A side-scan sonar array with a flat back, 1,310 x 82 mm with half-round ends, has to sit on the round side of a 400 mm underwater hull. This part goes between them and holds the array's back 212 mm from the hull's axis. From the middle, ten M5 screws pass from array to hull at 0, ±295 and ±590 mm along and ±30 mm across. The hull has two more M5 threads at ±620 on the centreline, 6 mm usable.

At the middle a connector on a 26 mm spot face needs room, with a loop of 5 mm lead long enough to plug the array while it is held off. The connector stands 13 mm above the hull's skin; the array's back has a recess for its top, 26 mm across and 8 mm deep. The lead enters that back through a gland 14 mm wide and 9 mm high, 115 to 135 mm from the middle. The part also stores six lead trim strips, each 120 x 38 x 11.5 mm with its two inner corners rounded to 10 mm and one M5 screw through its width, to be changed from below with the array in place. One version should serve both sides. Twelve a year, in sea water.

A flat array on a round hull asks for a long saddle: flat above, 200 mm radius below. It is routed from 6061 flat bar, 12 mm thick on the centreline and about 16 mm at the edges.

A 300 x 44 mm window in the middle clears the connector and stores the loop of lead.

Six pockets open through one long edge, so strips slide in from below without disturbing the array. They are 120.8 mm long, 0.4 mm of play at each end, and lie at ±222, ±372 and ±513 mm, between the array's screws. Each back wall is tapped M8 for a stainless M5 insert, because screws changed so often would wear out aluminium threads.

The pockets are symmetrical about the middle. Turned end for end, the same rail fits the other flank with its pockets still downward.

Two recessed M5 screws at ±620 hold the rail while its array is off. Their heads lie 1 mm below the face.

The part in build123d (millimetres):

```python
"""Array rail. Origin at its middle on the hull's skin, 200 from the hull's axis; x runs along the hull, z outward, and the pockets open toward -y."""

import math
from build123d import *

HULL_R = 200
HULL_GRIP = 6
ARRAY_LONG = 1310
ARRAY_WIDE = 82
RAIL_FACE = 212
ARRAY_SCREWS, ARRAY_WINDOW = [(295 * k, y) for k in range(-2, 3) for y in (-30, 30)], (300, 44)  # the window holds a loop of the array's lead
ARRAY_RAIL_SCREWS = [(x, 0) for x in (-620, 620)]  # hold the rail while its array is off
TRIM_STRIP = (120, 38, 11.5)
TRIM_PLAY = 0.4
TRIM_CORNER = 9
TRIM_INSERT_D = 8
TRIM_POCKETS = [side * x for side in (-1, 1) for x in (222, 372, 513)]
PITCH = {3: 0.5, 4: 0.7, 5: 0.8, 6: 1, 8: 1.25, 10: 1.5, 12: 1.75}
CLEAR = {3: 3.4, 4: 4.5, 5: 5.5, 6: 6.6, 8: 9, 10: 11}
COUNTERBORE = 10  # for M5 cap screws
DOWN = (Align.CENTER, Align.CENTER, Align.MAX)


def bore(d, deep, above=0):
    """A hole down from each place; it starts above a curved face."""
    with Locations((0, 0, above)):
        Cylinder(d / 2, deep + above, align=DOWN, mode=Mode.SUBTRACT)


def tapped(d, deep, above=0, pitch=None):
    """A blind thread, drilled a pitch and a half deeper."""
    pitch = pitch or PITCH[d]
    bore(d, deep, above)
    bore(d - pitch, deep + 1.5 * pitch)


def saddle(axis_z, radius=HULL_R, mode=Mode.SUBTRACT):
    """The hull's curve, cut into a fitting or trimmed from it."""
    with Locations((0, 0, axis_z)):
        Cylinder(radius, 2 * ARRAY_LONG, rotation=(0, 90, 0), mode=mode)


def sideways(x, y, z):
    """z points away from the centre plane."""
    return Pos(x, y, z) * Rot(-90 if y >= 0 else 90, 0, 0)


def skin(y, radius=HULL_R):
    return math.sqrt(radius**2 - y**2)


def seat(y, screw):
    """Where the head of a screw of this length bears, over a blind thread in the hull."""
    return round(skin(y) + screw - HULL_GRIP, 1)


def saddle_screws(points, screw):
    with Locations(*[(x, y, seat(y, screw) - HULL_R) for x, y in points]):
        bore(COUNTERBORE, 0, HULL_R / 2)
        bore(CLEAR[5], screw)


INSERT_LONG = 10
TRIM_POCKET = (TRIM_STRIP[0] + 2 * TRIM_PLAY, TRIM_STRIP[1] + TRIM_CORNER + 1, TRIM_CORNER)  # it runs out through the rail's edge
TRIM_FLOOR = TRIM_STRIP[1] - ARRAY_WIDE / 2


def trim_seat(x):
    """The middle of a pocket's back wall, z outward."""
    return sideways(x, TRIM_FLOOR, (RAIL_FACE - HULL_R) / 2)


with BuildPart() as rail:
    with BuildSketch(Plane.XY.offset(RAIL_FACE - HULL_R)):
        SlotOverall(ARRAY_LONG, ARRAY_WIDE)
        SlotOverall(*ARRAY_WINDOW, mode=Mode.SUBTRACT)
        with Locations(*ARRAY_SCREWS):
            Circle(CLEAR[5] / 2, mode=Mode.SUBTRACT)
        with Locations(*[(x, TRIM_FLOOR - TRIM_POCKET[1] / 2) for x in TRIM_POCKETS]):
            RectangleRounded(*TRIM_POCKET, mode=Mode.SUBTRACT)
    extrude(amount=-ARRAY_WIDE / 4)
    saddle(-HULL_R)
    saddle_screws(ARRAY_RAIL_SCREWS, 12)
    with Locations(*[trim_seat(x) for x in TRIM_POCKETS]):
        tapped(TRIM_INSERT_D, INSERT_LONG + 2)

result = rail.part
```
